- Closes the cable tunnel in a robot's cast base, between the connector box and a room that is open to the floor below.
- Tunnel: 200 mm wide and 111 mm high, with corners of 8 mm radius, as cast and painted. Datum: middle of the tunnel's floor.
- A cable harness passes straight through, as a round bundle of 37 mm, its centre 63.5 mm above the datum. It is tied to the casting 80 mm from the seal, on the box's side.
- The harness carries plugs larger than the bundle and is drawn in after the base is built.
- Keeps out dust and splashes; there is no pressure difference and no load.
- 300 a year.

Nothing loads this piece, but it has to close round cables and against a rough cast wall. Closed-cell foam does both and takes up no water. A sheet-metal plate would need a grommet and a machined seat.

The outline is the tunnel's own, grown by 2 mm all round to 204 × 115 mm with 10 mm corners, and the block is glued in. At 20 mm thick it stands up by itself and offers a wide edge to the glue. The 34 mm hole is 3 mm smaller than the bundle and lies where the tie holds it, so the cables don't drag the foam aside.

Both sizes are there to squeeze the foam. A cast tunnel can well come out 2 mm too wide or too high, and a block of 200 × 111 mm would then leave a gap for dust and splashes; this one is still 2 mm larger than such a tunnel. A 37 mm hole would only just touch the bundle.

Laser cutting from sheet gives outline and hole in one pass and needs no die, which suits 300 a year. The plugs can't pass the hole, so the fitter slits the foam from hole to edge and closes it round the harness.

The model, in FreeCAD:

```python
"""Tunnel seal.

x runs across the tunnel from its middle, y up and z along it. The tunnel's floor lies at y = 24, not at the origin.
"""

import FreeCAD as App
import Part
from FreeCAD import Vector

BOX_HALF = 122
TUNNEL_TOP = 150
BASE_TIE = (-308, 62)
TUNNEL = (BOX_HALF - 22, 24, TUNNEL_TOP - 15)  # half width, floor and roof
HARNESS_RADIUS = 18.5
SADDLE_HALF = 7
WALL_SQUEEZE, HARNESS_SQUEEZE = 2, 1.5  # how far tunnel and harness press the foam back; it is drawn free, as it is cut

thickness = 20
half_width = TUNNEL[0] + WALL_SQUEEZE
bottom, top = TUNNEL[1] - WALL_SQUEEZE, TUNNEL[2] + WALL_SQUEEZE

piece = Part.makeBox(2 * half_width, top - bottom, thickness, Vector(-half_width, bottom, 0))
corners = [e for e in piece.Edges if abs(e.CenterOfMass.z - thickness / 2) < 0.001]
piece = piece.makeFillet(8 + WALL_SQUEEZE, corners)

harness = Part.makeCylinder(HARNESS_RADIUS - HARNESS_SQUEEZE, thickness + 2,
                            Vector(0, BASE_TIE[1] + SADDLE_HALF + HARNESS_RADIUS, -1))

result = piece.cut(harness)
Part.show(result)
```
